Carry a front caster of a 150 kg laden indoor robot on the nose of a swinging rocker.

- Datum: the nose's end face, the middle of its 34 mm width, and its flat underside.
- In the underside are two M8 threads, 13 mm behind the end face and 8 mm each side of the middle.
- The caster's swivel axis is 26 mm ahead of the end face and 22.8 mm outboard. Its top plate, 46 mm long and 62 mm across, lies 8 mm below the underside and has four holes for M6, 30 mm apart lengthwise and 46 mm across.
- The wheel touches the floor 25 mm from the swivel axis, in any direction, with up to 400 N.
- The rocker turns 5 degrees each way about a pivot 69 mm behind the end face and 7 mm above the underside. A fixed beam, 6 to 10 mm ahead of the end face, has its lower edge 9 mm above the underside.
- One left and one right in each robot: 300 a year.

A flat plate fills the 8 mm between caster and rocker without spacers. It is laser-cut from S235 and zinc-plated.

**Strength.** The worst contact point is 51 mm ahead of the nose: 400 N gives 20 N m. Even if only the 34 mm width under the nose carried it, the bending stress would be 20,400/(34 x 8²/6) = 56 MPa.

**Outline.** The plate is as wide as the nose at its rear end, then widens outboard to cover the caster's plate with 1 mm to spare.

**Flat top.** At full swing the plate rises to about 2 mm below the fixed beam, so nothing may stand on it there. The caster's holes are therefore tapped M6 in the plate, without nuts. The M8 screws come from below through two 9 mm holes.

**Left and right.** All holes go straight through, so the same piece turned over serves the other side.

CAD program (build123d, mm):

```python
"""Caster arm. Carries a front caster on the rocker's nose. The front is toward -x, outboard toward +y. The nose's end face lies at x = -124, its middle at y = 0 and its underside at z = 8; the plate is turned over for the left side."""

from build123d import *

WIDTH = 400
CORNER = 70
CORNER_Y = WIDTH / 2 - CORNER
CLEAR = {3: 3.4, 4: 4.5, 5: 5.5, 6: 6.6, 8: 9}
FRAME_T = 4
SIDE_Y = 85
SIDE_WALL = SIDE_Y + FRAME_T
CASTER_HOLES = (30, 46)
FRONT_CASTER_X = -150
ROCKER_W = 34
ROCKER_NOSE = -124
END_PLAY = 0.4
BUSH_FLANGE = 1
JOURNAL_L = ROCKER_W + 2 * BUSH_FLANGE + END_PLAY
ROCKER_Y = SIDE_WALL + JOURNAL_L / 2
ARM_T, ARM_SCREW_X, ARM_SCREW_Y = 8, -111, 8
CORNERS = [(s, t) for s in (-1, 1) for t in (-1, 1)]
CUT = Mode.SUBTRACT


def grid(across, along, x=0, y=0):
    return [(x + s * across / 2, y + t * along / 2) for s, t in CORNERS]


def across(axis, at):
    """The plane square to an axis. Sketches on it are drawn in (y, z), (x, z) or (x, y)."""
    return {"x": Plane.YZ.offset(at), "y": Plane.XZ.offset(-at), "z": Plane.XY.offset(at)}[axis]


def prism(sketch, axis, start, end, mode=Mode.ADD):
    extrude(across(axis, start) * sketch, end - start, dir=[float(axis == a) for a in "xyz"], mode=mode)


def boss(d, axis, start, end, points=((0, 0),), mode=Mode.ADD):
    with BuildSketch() as circles:
        with Locations(*points):
            Circle(d / 2)
    prism(circles.sketch, axis, start, end, mode)


def holes(d, axis, start, end, points=((0, 0),)):
    boss(d, axis, start, end, points, CUT)


def outline(*corners):
    """A polygon; a corner with a third number is rounded to that radius."""
    with BuildSketch() as shape:
        with BuildLine():
            Polyline([c[:2] for c in corners], close=True)
        make_face()
        for x, y, r in (c for c in corners if len(c) == 3):
            fillet(shape.vertices().sort_by_distance((x, y, 0))[0], r)
    return shape.sketch


half, out, tip, tail = ROCKER_W / 2, CORNER_Y - ROCKER_Y, FRONT_CASTER_X - 24, ARM_SCREW_X + 12
with BuildPart() as part:
    prism(outline((tail, -half, 4), (tail, half, 12), (ROCKER_NOSE, out + 32, 8), (tip, out + 32, 6), (tip, -half, 6)), "z", 0, ARM_T)
    holes(6, "z", 0, ARM_T, grid(*CASTER_HOLES, FRONT_CASTER_X, out))
    holes(CLEAR[8], "z", 0, ARM_T, [(ARM_SCREW_X, s * ARM_SCREW_Y) for s in (-1, 1)])

result = part.part
```
